The front cap of a telescope pushes on over a brass nose and should come off with an easy pull. Something between the two has to grip.

- Cap: 49.6 mm bore from 0.8 to 12.5 mm behind its outer face, then narrowing to a 48.1 mm lip.
- Nose: 48.0 mm across from 6.3 mm behind that same face; smaller ahead of it.
- Pull to remove: 5 to 12 N, without a snap or a twist.
- The part stays in the cap and must not mark polished brass.
- It meets salt spray and is wiped dry. It should be cheap to renew.
- 200 a year.

The gap is (49.6 - 48.0) / 2 = 0.8 mm, and the grip has to survive small errors in it. Soft wool felt 1 mm thick is squeezed by a fifth there, pressing at about 0.04 MPa. It won't scratch the nose.

The strip is 6 mm wide, which fits where the nose has its full diameter. With a friction of 0.22 the pull is pi x 48 x 6 x 0.04 x 0.22 = 8 N, in the middle of the range. The pressure is a handbook figure, so I would check it on the first lot of felt.

It is cut straight from sheet and glued round the cap's bore, its ends meeting with a gap of about 0.4 mm. The narrower lip keeps it from being dragged out. A worn strip is peeled off and replaced.

CAD program (CadQuery, mm):

```python
"""Cap liner, at its free thickness. Its front edge is at z = 0, 6.5 mm behind the cap's outer face, and z points toward the lip."""

import cadquery as cq

CAP_NECK_D = 51
SLEEVE_WALL = 0.7
FELT_T = 1
LINER_ARC = 359
CAP_LINER = (6.5, 6)
CAP_BORE = CAP_NECK_D - 2 * SLEEVE_WALL

groove = CAP_BORE
width = CAP_LINER[1]

liner = (
    cq.Workplane("XZ")
    .moveTo(groove / 2 - FELT_T, 0)
    .rect(FELT_T, width, centered=False)
    .revolve(LINER_ARC, (0, 0, 0), (0, 1, 0))
)

result = liner
```
